Six of these blades swing on the rotor of a water turbine in a pool cleaner, so 300,000 are needed a year. Each pivots in an open socket of 6.8 mm bore with a mouth 4.5 mm wide, whose centre lies 20 mm from the rotor's axis. Water pushes the blade open on one side of the chamber, where the wall is 51.5 mm from the axis; on the way back it must fold to pass a floor at 41.5 mm.

The socket lets the line from pivot to tip swing between 39 degrees from the radius, open, and 86 degrees, folded, and its long lip backs the open blade to 7.5 mm from the pivot. The chamber is 53 mm wide at the rotor's axis and, by its draft, 52 mm at floor and roof; the rotor's body is 51.2 mm wide. A stalled rotor sees 22 kPa across the open blade, and sand comes through with the water.

The blade must nearly touch one wall when open and clear another when folded. A chord of 32 mm with a 3.6 mm tip bead does both: it reaches 51.0 mm open, 0.5 mm from the wall, and 40.7 mm folded, 0.8 mm from the floor. The 90 degree curve lets it wrap round the rotor.

Acetal slides in the wet socket without grease. The oval root bead, 6.5 x 6.1 mm, turns in the 6.8 mm bore and can't leave through the 4.5 mm mouth.

The blade is 2 mm thick. Beyond the socket's lip about 26 mm of chord stand free, and 22 kPa bends them with 7.4 N mm per mm of width, or 11 MPa.

Four pockets core the root bead, which would otherwise be three times as thick as the blade, and would sink and warp. The socket is open at both ends, so the blade can slide until it rubs on one of the chamber's sides, which alone keep it in. At 50.8 mm it is 1.2 mm shorter than the chamber is wide at its narrowest, so they can't pinch it.

CAD program (OpenSCAD, mm):

```openscad
// Vane.

$fn = 96;

PLAY = 0.2;  // of a moulded running fit
ROTOR_W = 51.2;
VANE_CHORD = 32;
VANE_ARC = 90;
VANE_T = 2;
ROOT_BEAD = [6.5, 6.1];  // the root bead can't pass the socket's mouth, which is 4.5 wide in the middle and, by the rotor's draft, about 5 at its ends
TIP_BEAD = 3.6;
BEAD_POCKETS = 4;  // they core the root bead, at the tilt's angle to the square of the chord
VANE_TILT = 10;

pitch = (ROTOR_W - 2) / BEAD_POCKETS;

// The middle line of a vane, thickened: its root bead is at the origin, its tip on x.
module vane_line(steps = 64) {
    radius = VANE_CHORD / 2 / sin(VANE_ARC / 2);
    angles = [for (k = [0 : steps]) 90 + VANE_ARC / 2 - VANE_ARC * k / steps];
    translate([VANE_CHORD / 2, -radius * cos(VANE_ARC / 2)])
        polygon(concat(
            [for (a = angles) (radius + VANE_T / 2) * [cos(a), sin(a)]],
            [for (k = [steps : -1 : 0]) (radius - VANE_T / 2) * [cos(angles[k]), sin(angles[k])]]
        ));
}

// A rounded pocket along y, from outside the root bead to just past its middle; it narrows inward by the draft.
module pocket(width = 2, height = pitch - 1.6, radius = 0.6, draft = 1) {
    start = -ROOT_BEAD[0] / 2 - 0.2;
    depth = 0.2 - start;
    translate([0, start, 0])
        rotate([-90, 0, 0])
            hull()
                for (x = [-1, 1], y = [-1, 1])
                    translate([x * (width / 2 - radius), y * (height / 2 - radius), 0])
                        cylinder(h = depth, r1 = radius, r2 = radius - depth * tan(draft));
}

difference() {
    linear_extrude(height = ROTOR_W - 2 * PLAY, center = true)
        union() {
            vane_line();
            rotate(VANE_ARC / 2)
                scale([ROOT_BEAD[1] / 2, ROOT_BEAD[0] / 2])
                    circle(r = 1);
            translate([VANE_CHORD, 0])
                circle(d = TIP_BEAD);
        }
    for (k = [0 : BEAD_POCKETS - 1])
        translate([0, 0, pitch * (k - (BEAD_POCKETS - 1) / 2)])
            rotate([0, 0, VANE_TILT])
                pocket();
}
```
